The gap between a fan module's roof and the bay it slides into has to be closed against radio leakage, air and rattle.

- Seat: a flat steel roof 38.4 mm wide with slightly rounded edges. A strip 9.6 mm long in the sliding direction is free, between two steel edges 0.8 high.
- Bay roof: 1.2 mm above the seat, nominally.
- The module slides in and out by hand, so the seal must ride under the bay's edge and add little force.
- It must conduct from module to bay, and stay put without fasteners.
- Indoor air, 0 to 45 °C. One per module, 100,000 a year.

Rubber would seal but not conduct, and metal spring fingers would be one more stamped piece to catch on the bay. Foam wrapped in conductive fabric does both jobs. It is bought as strip, cut to length and stuck down with conductive tape.

The height is 1.7 mm. In a 1.2 mm gap it is squeezed by 0.5, or 29%: enough for steady contact without a hard push.

The section is a D, 7.6 mm wide, flat below and domed above, with edges only 0.3 high. The bay's edge therefore meets a slope in both directions and does not peel the strip. The width leaves about 1 mm to the steel edge on either side.

The length is 35.4 mm, which stops 1.5 short of each side of the roof. The corners stay open; that is the price of a plain straight cut.

CAD program (CadQuery, mm):

```python
"""Long gasket."""

import cadquery as cq

GASKET_W = 7.6
GASKET_H = 1.7
LONG_GASKET = 35.4

length = LONG_GASKET
height = GASKET_H

# foam, nickel-copper fabric and conductive tape are one body
result = (
    cq.Workplane("YZ")
    .moveTo(-GASKET_W / 2, 0.3)
    .lineTo(-GASKET_W / 2, 0)
    .lineTo(GASKET_W / 2, 0)
    .lineTo(GASKET_W / 2, 0.3)
    .threePointArc((0, height), (-GASKET_W / 2, 0.3))
    .close()
    .extrude(length / 2, both=True)
)
```
